A quadcopter carries its battery on a flat roof over the electronics. Design that roof. The datum is the midpoint of the rotors, with y toward the tail, in mm.

It rests on eight posts with M3 screws, at (±14.5, -132.5), (±15, -83.5), (±15, -11.5) and (±11.5, 61.5).

- The battery and load press with 75 N in a hard pull-up, over a rubber pad 145 by 20 mm centred at (0, -18.7).
- The user's straps go round the roof and must not creep along it.
- Two battery leads, 3.6 mm thick, rise through the roof's tail at about y 63. The roof must lift off without unsoldering them, and a chafed lead must not short on it.
- Two camera plates, each with a tab 12 by 2 mm, enter from below at (±10.5, -119.5).
- Propellers sweep at this height, so stay within 30 mm of the centre line.
- Every gram counts.

An insulating sheet answers both the chafed lead and the mass, so I rout the roof from 2.5 mm phenolic laminate, about half as dense as aluminium.

Four diamond windows lighten it under the pad. At the narrowest, by a strap's shoulder, 12.7 mm of the 36 mm width remains. With 75 N spread over 145 mm and a 73 mm span between posts, the moment is 345 N mm and the stress about 26 MPa. The laminate bears roughly 100 MPa.

The sides step in by about 2 mm at two waists, where the straps lie. In waists of some 50 mm, a usual 20 mm strap would slide some 30 mm before it meets a shoulder. So each waist is only 21 mm long, at y -52.5 to -31.5 and y 12.5 to 33.5, with the full width kept on either side; this adds about 1 g.

At the tail an open fork, 12 mm wide at its root, takes the two leads side by side. Because it is open, the plate lifts off round them. The camera slots have 0.1 mm of play and a relief at each end for the tabs' square corners.

CAD program (build123d, mm):

```python
"""Top plate."""

import math
from build123d import *

TOP_T = 2.5
NOSE_POST, FRONT_POST, REAR_POST, TAIL_POST = (14.5, -132.5), (15, -83.5), (15, -11.5), (11.5, 61.5)
M3_CLEAR = 3.2
NOSE_SLOT = (14.5, -113.3, 12.5, 2.2)
NOSE = [(0, -127, 0), (6, -127, 3), (12.4, -136.4, 3.6), (18.6, -136.4, 3.8), (17.9, -112, 60)]
TOP_SIDE = [(19.7, -86, 40), (19.7, -55.5, 3), (17.5, -52.5, 1.5), (17.5, -31.5, 1.5), (19.7, -28.5, 3),  # each waist is 21 mm long, for a 20 mm strap
            (19.7, 9.5, 3), (17.5, 12.5, 1.5), (17.5, 33.5, 1.5), (19.7, 36.5, 3), (19.7, 54, 6), (14.6, 66.3, 4), (8, 66.3, 3), (6, 60, 1.6), (0, 60, 0)]
WINDOW = [(0, -108.5, 0), (2.5, -108.5, 4), (10.5, -103, 1.5), (10.5, -91.5, 1.5), (0, -91.5, 0)]
DIAMOND_HALF_WIDTH = 12.4
TOP_DIAMONDS = [(-68, 14), (-30, 14), (7.5, 14), (45, 9)]  # y, half length; only their tips stand out beside the pad
CAMERA_W = 19
CAMERA_Y = -119.5
CAMERA_PLATE_T, TAB_L, TAB_PLAY, TAB_RELIEF = 2, 12, 0.1, 1.7
CAMERA_PLATE_X = (CAMERA_W + CAMERA_PLATE_T) / 2


def rounded(corners):
    """A flat face through (x, y, radius) corners."""
    arcs = []
    for before, corner, after in zip(corners[-1:] + corners[:-1], corners, corners[1:] + corners[:1]):
        p, radius = Vector(corner[:2]), corner[2]
        a, b = (Vector(before[:2]) - p).normalized(), (Vector(after[:2]) - p).normalized()
        half = math.acos(max(-1, min(1, a.dot(b)))) / 2
        leg = radius / math.tan(half)
        arcs.append([p + a * leg, p + (a + b).normalized() * (radius / math.sin(half) - radius), p + b * leg] if radius else [p])
    edges = []
    for arc, following in zip(arcs, arcs[1:] + arcs[:1]):
        edges += [Edge.make_three_point_arc(*arc)] if len(arc) > 1 else []
        edges.append(Edge.make_line(arc[-1], following[0]))
    face = Face(Wire(edges))
    return face if face.normal_at().Z > 0 else -face


def symmetric(half):
    """The face whose right half is given, from the centre line round to the centre line."""
    return rounded(half[1:-1] + [(-x, y, r) for x, y, r in half[-2:0:-1]])


def pairs(*points):
    return [(side * x, y) for x, y in points for side in (1, -1)]


def diamond(y, half_length, half_width=DIAMOND_HALF_WIDTH):
    return rounded([(0, y - half_length, 1.5), (half_width, y, 1.5), (0, y + half_length, 1.5), (-half_width, y, 1.5)])


def tab_slots():
    """Close slots for the camera plates' tabs; a relief across each end clears the tab's corners"""
    length, width = TAB_L + TAB_PLAY, CAMERA_PLATE_T + TAB_PLAY
    with BuildSketch() as slots:
        with Locations(*pairs((CAMERA_PLATE_X, CAMERA_Y))):
            Rectangle(width, length)
            with GridLocations(0, length - TAB_RELIEF, 1, 2):
                SlotCenterToCenter(width, TAB_RELIEF)
    return slots.sketch


with BuildPart() as plate:
    with BuildSketch():
        add(symmetric(NOSE + TOP_SIDE))
        add([symmetric(WINDOW), *(diamond(*d) for d in TOP_DIAMONDS), *tab_slots().faces()], mode=Mode.SUBTRACT)
        with Locations(*pairs(NOSE_SLOT[:2])):
            SlotOverall(*NOSE_SLOT[2:], rotation=90, mode=Mode.SUBTRACT)
    extrude(amount=TOP_T)
    with Locations(*pairs(NOSE_POST, FRONT_POST, REAR_POST, TAIL_POST)):
        Hole(M3_CLEAR / 2)

result = plate.part
```
